When a trailer jack is fully extended, its nut must land on something solid at the lower end of the lead screw. That is this part, one per jack, 20,000 a year.

Datum: its upper face, on the screw's axis. The screw is Tr22 × 5 and ends 20 mm below the datum. The nut's lower face, 36.2 mm across, comes down on the datum face. A hardened pin, 5 mm thick and 32 mm long, is held tight in the screw 9 mm below the datum. The leg's 36.45 mm bore slides past outside and must not touch.

With the motor stalled, the nut presses with 22 kN, and friction on the face tries to turn the part with up to 46 N m. There is grease all round.

The thread should take the thrust, and the pin only the turning. So the collar is tapped right through, and its cross hole is 5.3 mm, 0.3 mm looser than the pin.

With a length of 18 mm, 3.6 turns engage. At the pitch line half the length is metal: π × 19.5 × 9 = 551 mm², so 22 kN shears it at 40 MPa. The pin sees 46 N m / 19.5 mm = 2.4 kN on each of two sections, 120 MPa, which a hardened pin bears easily.

An outside of 34 mm leaves 1.2 mm to the leg all round, covers the pin's ends and puts 6 mm of steel beside the thread. S355 is strong enough, and sawn tube saves boring out a bar. The cross hole is drilled in a jig timed to the thread.

The model, in OpenSCAD:

```openscad
// Stop collar. Origin on its lower face, Z up; the nut ends its stroke on the upper face, the brief's datum, at z = 18

$fn = 96;

THREAD_D = 22;
STOP_D = 34;
STOP_L = 18;
STOP_PIN_D = 5;
PIN_PLAY = 0.3;  // the thread carries the thrust, so the pin takes only the turning

module cross_hole(d, z, length = 200) {
    translate([0, 0, z])
        rotate([0, 90, 0])
            cylinder(d = d, h = length, center = true);
}

difference() {
    linear_extrude(STOP_L)
        difference() {
            circle(d = STOP_D);
            circle(d = THREAD_D);
        }
    cross_hole(STOP_PIN_D + PIN_PLAY, STOP_L / 2);
}
```
